This is the rear half of the white, ball-shaped housing of a panning camera base, a visible desk-top part that people also lift it by (12 N with a tablet). Yearly need: 20,000. Datum: pan axis at table level, x to the right, y to the rear.

- The front half meets it at y = 0. Its outside is a sphere of 65 mm radius about z = 37. Its upper rim is a ring that falls 5 degrees to the front. Its tongue is 1 mm thick and 1.6 long.
- A deck, a ball of 61 mm radius about the same centre, tilts inside. The gap at the rim should stay under 1 mm.
- Chassis posts end at z = 22.3, 58.3 mm out, at 8, 65, 115 and 172 degrees from x.
- A connector panel, 83 x 16, centred at z = 34, has a flange 1.2 mm wide on a 63.7 mm sphere and comes in from inside. It is welded in by ultrasound, which leaves a film 0.1 mm thick between flange and shell.
- A round cover of 54.3 mm radius fills the bottom opening. The standing foot ends at z = 17.6.

A glossy double-curved shell at this volume is moulded in ABS, in a polished cavity.

The inside is a sphere of 62.6 mm whose centre lies 2.2 mm below the outer one. The wall is 2.4 mm at the middle and thickens toward the rim. There the gap to the deck closes to 0.6 to 0.7 mm, while it opens to 1.6 lower down, where nobody sees it.

A floor 1.4 mm thick starts at z = 18.2, 0.6 above the foot, with an opening of 54.8 mm radius round the cover. It rises 0.6 degrees from the seam as draft. Four pads on it meet the chassis posts. Screws enter from below, with their heads sunk, so none shows. As drawn, the two pads at the sides run back solid for about 20 mm behind their screws, 4 mm thick against an outer wall of 1.9, and will draw sink marks into the glossy outside. Before the mould is made, each needs a pocket from below behind its screw, up to z = 20.9, that leaves a roof of 1.4 to 1.6 mm and walls of 1.5 to 2.2 mm.

Along the seam an inside rebate 1.1 mm deep takes the front half's tongue and lines up the two surfaces. The panel's opening has a recess behind it for the flange, with a pocket at one end for the panel's gate mark. The rim's outer edge is rounded by 0.4 mm.

The model, in CadQuery:

```python
"""Rear shell."""

import math
import cadquery as cq

AXIS_Z = 37
SLOPE = 5  # rim and deck fall toward the front
CLEAR = 2.5
WELD_FILM = (0.8, 0.1)  # width and thickness of the panel's ultrasonic weld; the flange's recess is deeper by that thickness
SHELL_R = 65
ROOM_R, ROOM_DROP = 62.6, 2.2  # the wall thickens toward the rim
RIM = [(57, 23.3), (61.2, 21.9)]  # inner and outer edge: radius, height over the tilt axis
SHELL_Z, LIP_T, LIP_R, LIP_DRAFT = 18.2, 1.4, 54.8, 0.6
SEAM = 0.1
LAP_T, LAP_L, LAP_Z = 1, 1.6, (25, 56)
PANEL, PANEL_Z = (83, 16), 34
FLANGE_W, FLANGE_R = 1.2, (62.7, 63.7)  # behind the panel
GATE_ROOM = (4.6, 0.8)  # width and depth of the pocket beside the flange that takes its gate's vestige
LEG_R, LEG_Z, LEG_SEAT = 58.3, 22.3, 20.8  # shell screws
LEG_ANGLES = (8, 65, 115, 172)


def tan(degrees):
    return math.tan(math.radians(degrees))


def polar(r, degrees):
    return r * math.cos(math.radians(degrees)), r * math.sin(math.radians(degrees))


def shell_zone(r, centre=AXIS_Z):
    """The rear half of a ball about (0, 0, centre), between two heights."""
    z0, z1 = 12, 72
    rim = [(math.sqrt(r * r - (z - centre) ** 2), z) for z in (z0, (z0 + z1) / 2, z1)]
    return (
        cq.Workplane("XZ")
        .moveTo(*rim[0])
        .threePointArc(rim[1], rim[2])
        .lineTo(0, z1)
        .lineTo(0, z0)
        .close()
        .revolve(180, (0, 0), (0, 1))
    )


def shell_floor(z):
    """All that lies under a floor at z, which rises from the seam for draft."""
    rise = tan(LIP_DRAFT)
    return (
        cq.Workplane("YZ")
        .polyline([(-5, z - 5 * rise), (70, z + 70 * rise), (70, 0), (-5, 0)])
        .close()
        .extrude(70, both=True)
    )


def pane_prism(grow):
    """The outline of the port panel, drawn out along y."""
    return (
        cq.Workplane("XY")
        .box(PANEL[0] + 2 * grow, 30, PANEL[1] + 2 * grow)
        .edges("|Y")
        .fillet(3 + grow)
        .translate((0, 55, PANEL_Z))
    )


def flange_seat():
    """The recess for the flange of the panel, with a pocket for its gate at the panel's right end."""
    wide, deep = GATE_ROOM
    reach = PANEL[0] / 2 + FLANGE_W + deep
    pocket = (
        cq.Workplane("XY")
        .box(reach, 30, wide)
        .edges("|Y")
        .fillet(0.5)
        .translate((reach / 2, 55, PANEL_Z))
    )
    return pane_prism(FLANGE_W + 0.1).union(pocket).intersect(shell_zone(FLANGE_R[1] + WELD_FILM[1]))


def lap(play):
    """The room for the tongue along both seams."""
    band = cq.Workplane("XY").box(140, 20, LAP_Z[1] - LAP_Z[0] + 2 * play).translate((0, 0, sum(LAP_Z) / 2))
    return (
        cq.Workplane("XZ", origin=(0, -SEAM, AXIS_Z - ROOM_DROP))
        .circle(ROOM_R + LAP_T + play)
        .circle(ROOM_R - 1)
        .extrude(-LAP_L - play)
        .intersect(band)
    )


def above_rim():
    (r0, z0), (r1, z1) = RIM
    fall = (z0 - z1) / (r1 - r0)
    return (
        cq.Workplane("XZ")
        .polyline([(0, z0 + 7 * fall), (r0 - 7, z0 + 7 * fall), (r1 + 9, z1 - 9 * fall), (r1 + 9, 60), (0, 60)])
        .close()
        .revolve(360, (0, 0), (0, 1))
        .rotate((0, 0, 0), (0, 0, 1), -90)
        .rotate((0, 0, 0), (1, 0, 0), SLOPE)
        .translate((0, 0, AXIS_Z))
    )


RIM_BLEND = 0.4
leg_places = [polar(LEG_R, angle) for angle in LEG_ANGLES]

shell = shell_zone(SHELL_R).cut(above_rim()).cut(shell_floor(SHELL_Z))
shell = shell.faces("<Z").edges(">Y").fillet(0.8)
shell = shell.cut(shell_zone(ROOM_R, AXIS_Z - ROOM_DROP).cut(shell_floor(SHELL_Z + LIP_T)))
shell = shell.faces("%CONE").edges(">Y").fillet(RIM_BLEND)  # outer edge of the rim

for x, y in leg_places:  # screw pads
    pad = (
        cq.Workplane("XY")
        .polyline([(x - 3.5, y - 3.6), (x + 3.5, y - 3.6), (x + 4.2, y + 36), (x - 4.2, y + 36)])
        .close()
        .extrude(30)
        .intersect(shell_floor(LEG_Z - y * tan(LIP_DRAFT)))
        .cut(shell_floor(SHELL_Z + 0.5))
        .intersect(shell_zone(SHELL_R - 1))
    )
    shell = shell.union(pad)

shell = shell.cut(cq.Workplane("XY").circle(LIP_R).extrude(25, both=True))

heads = (
    cq.Workplane("XY", origin=(0, 0, SHELL_Z - 1))
    .pushPoints(leg_places)
    .circle(4.6 / 2)
    .extrude(LEG_SEAT - SHELL_Z + 1)
)
shanks = (
    cq.Workplane("XY", origin=(0, 0, LEG_SEAT - 1))
    .pushPoints(leg_places)
    .circle(CLEAR / 2)
    .extrude(LEG_Z + 0.6 - LEG_SEAT + 1)
)
shell = shell.cut(heads).cut(shanks)

shell = shell.cut(cq.Workplane("XY").box(140, 2 * SEAM, 160))
shell = shell.cut(pane_prism(0)).cut(flange_seat())
shell = shell.cut(lap(0.1))

result = shell
```
